Design the rod that carries the force of a small air cylinder out to the customer's load. The datum is the shoulder that bears on the front of the piston; forward is positive.

Behind the shoulder the aluminium piston has a 12 mm H7 hole. It opens at -4.6 mm into a countersink that is 13.6 mm across at -6 mm, then into a pocket 19 mm across that ends at -8 mm against a wall. The two must never work loose.

Ahead, the rod slides in a 16 mm H8 guide and a rubber seal. With the rod in, the seal's wiper ends at 24.2 mm, and the tip must reach 31 mm. The seal is pushed on over the tip. Customers fix the load with an M8 screw and hold the rod with a 14 mm spanner.

It pushes 1,257 N and pulls 1,056 N. Stopping blows are estimated at 7 kN in tension and 9 kN in compression. Yearly need: 30,000.

C45 steel suits all three demands: it can be riveted, ground and hard chromed. The rod is turned, ground to 15.94 mm and chromed up to 16 f8 for the guide and seal.

A thread could loosen, so the spigot is pressed in at 12.04 mm and its hollow end is flared into the countersink and over its edge. The head is 15 mm across and 1.5 mm high, which leaves 0.5 mm to the wall. The thinnest section, around the 7 mm cup, has 75 mm². The blow of 7 kN gives 93 MPa there on average, with a higher peak at the corner that needs an endurance test.

The M8 thread is 13 mm deep. The 14 mm flats are 4.5 mm long, so the spanner must be thin. They run out in 30° ramps that end about 0.6 mm outside the wiper, and the tip is tapered, so the seal slides on uncut.

The model, in CadQuery:

```python
"""Piston rod. The origin lies on the shoulder that the piston bears on."""

from math import radians, tan
import cadquery as cq

STROKE = 10  # +1.0/0
LEAD_IN = 0.3
BODY_L = 29.5 + STROKE
WALL_Z = 2
WALL_PLUG_L = 3.5
WALL_FLANGE_T = 2
WALL_T = WALL_PLUG_L + WALL_FLANGE_T
PISTON_Z = WALL_Z + WALL_T
PISTON_L = 8
RIVET_ROOM_L = 2
ROD_Z = PISTON_Z + PISTON_L
ROD_SIZE = 16
ROD_D = ROD_SIZE - 0.06  # as ground; the chrome brings it to 16 f8
ROD_OUT = 7
ROD_L = BODY_L + ROD_OUT - ROD_Z
ROD_CHAMFER = 0.8
ROD_CHAMFER_L = 1.4
FLATS_AF = 14  # for a 14 mm spanner
FLATS_L = 4.5
FLATS_RAMP = 30  # degrees; the rod seal's lips climb it when the seal is pushed on
ROD_THREAD_D = 8  # M8 x 1.25
ROD_THREAD_L = 13
ROD_DRILL_D = 6.8
ROD_DRILL_L = 17
ROD_MOUTH_D = 9.2
DRILL_POINT = 140
SPIGOT_HOLE_D = 12
SPIGOT_D = SPIGOT_HOLE_D + 0.04  # ground; 0.014 to 0.04 tight in the reamed hole
SPIGOT_L = PISTON_L - RIVET_ROOM_L
CUP_D = 7
CUP_MOUTH_D = 10.4  # as flared
RIVET_D = 15
RIVET_L = 1.5
RIVET_SINK_D = 13.6  # 60 degree countersink
RIVET_SINK_L = 1.4  # the cup reaches to its foot
RIVET_TAIL_L = 2.2  # stands out of the piston before flaring, with the volume of the head


def turned(*corners):
    """The solid turned about z, from (diameter, z) corners."""
    half = cq.Workplane("XZ").polyline([(d / 2, z) for d, z in corners]).close()
    return half.revolve(360, (0, 0), (0, 1))


def rivet_sink(z):
    """The countersink that the rivet fills, with its mouth at z."""
    return turned((0, z), (RIVET_SINK_D, z), (SPIGOT_HOLE_D, z + RIVET_SINK_L), (0, z + RIVET_SINK_L))


riveted = True

point = 1 / (2 * tan(radians(DRILL_POINT / 2)))  # of a drill, in diameters
drill_end = ROD_L - ROD_DRILL_L
drill_tip = drill_end - point * ROD_DRILL_D
flats_end = ROD_L - FLATS_L
ramp_end = flats_end - (ROD_SIZE - FLATS_AF) / 2 / tan(radians(FLATS_RAMP))

rod = turned((0, -SPIGOT_L), (SPIGOT_D, -SPIGOT_L), (SPIGOT_D, 0), (ROD_D, 0),
             (ROD_D, ROD_L - ROD_CHAMFER_L), (ROD_D - 2 * ROD_CHAMFER, ROD_L), (0, ROD_L))

# The spigot's end, as a flared head or as the cup that it is formed from
end_d, end_l, mouth_d = (RIVET_D, RIVET_L, CUP_MOUTH_D) if riveted else (SPIGOT_D, RIVET_TAIL_L, CUP_D)
end_z, cup_z = -SPIGOT_L - end_l, RIVET_SINK_L - SPIGOT_L
end = (
    cq.Workplane("XY", origin=(0, 0, end_z))
    .circle(end_d / 2)
    .extrude(end_l)
    .faces("<Z")
    .edges()
    .chamfer(LEAD_IN)
)
rod = rod.union(end)
if riveted:
    rod = rod.union(rivet_sink(-SPIGOT_L))
rod = rod.cut(turned((0, end_z), (mouth_d, end_z), (CUP_D, cup_z), (0, cup_z + point * CUP_D)))

# Female thread
rod = rod.faces(">Z").workplane().cskHole(ROD_THREAD_D, ROD_MOUTH_D, 90, depth=ROD_THREAD_L)
rod = rod.cut(turned((0, drill_tip), (ROD_DRILL_D, drill_end), (ROD_DRILL_D, ROD_L), (0, ROD_L)))

# Spanner flats, which run out in ramps
flat = (
    cq.Workplane("XZ")
    .polyline([(FLATS_AF / 2, ROD_L), (FLATS_AF / 2, flats_end), (ROD_SIZE / 2, ramp_end), (ROD_SIZE / 2, ROD_L)])
    .close()
    .extrude(ROD_SIZE / 2, both=True)
)
rod = rod.cut(flat).cut(flat.mirror("YZ"))

result = rod
```
